A gripper closes three claws with one turning disc. This link joins a crank on the disc to a block that slides radially. Nine per machine, 45 a year.

On the disc's side it turns on a shoulder screw: 3.96 mm diameter, 3 mm long under a 7 mm head, 12.5 mm from the disc's centre. On the block's side it turns on a 2.94 mm pin, in a fork with a 2.8 mm gap. The fork is open toward the disc and closed 3.7 mm beyond the pin. Both axes are upright.

At dead centre, with disc centre, crank and pin in line, the pin must be 28.5 mm from the disc's centre. The link pushes with up to 30 N; the controller limits the torque if a claw jams. Rock dust gets in, and there is no lubrication schedule.

Dead centre gives the length: 28.5 − 12.5 = 16 mm between the eyes.

The fork gives the thickness. At 2.5 mm the link has 0.3 mm of play there and 0.5 mm under the screw's head, so it can't bind. The fork also limits the small eye: at 6.4 mm diameter it keeps 0.5 mm from the closed end. The crank's eye is 8 mm, and straight flanks join the two.

Strength is no problem. 30 N on the small eye's net section, 3.4 × 2.5 mm, is less than 4 MPa. I choose 6061-T6 for its hard, anodised faces rather than for strength. The outline is laser-cut. Both holes, 3 and 4 mm, are then drilled and reamed in one jig, because their spacing and fit decide how much play the claw has.

The model, in build123d:

```python
"""Link 1. The eye for the block's pin is at the origin, and the crank's eye at x = length."""

from math import asin, cos, sin
from build123d import *

CRANK_D = 4
EYE = 6.4
LINK1_L, LINK1_T, LINK1_BIG = 16, 2.5, 8
PIN_D = 3
length = LINK1_L
thickness = LINK1_T
big = LINK1_BIG
bore = CRANK_D

lean = asin((big - EYE) / 2 / length)
flank = [(x - d / 2 * sin(lean), d / 2 * cos(lean)) for x, d in ((0, EYE), (length, big))]
with BuildPart() as link:
    with BuildSketch():
        Polygon(*[(x, -y) for x, y in flank], *flank[::-1], align=None)
        Circle(EYE / 2)
        Circle(PIN_D / 2, mode=Mode.SUBTRACT)
        with Locations((length, 0)):
            Circle(big / 2)
            Circle(bore / 2, mode=Mode.SUBTRACT)
    extrude(amount=thickness)

result = link.part
```
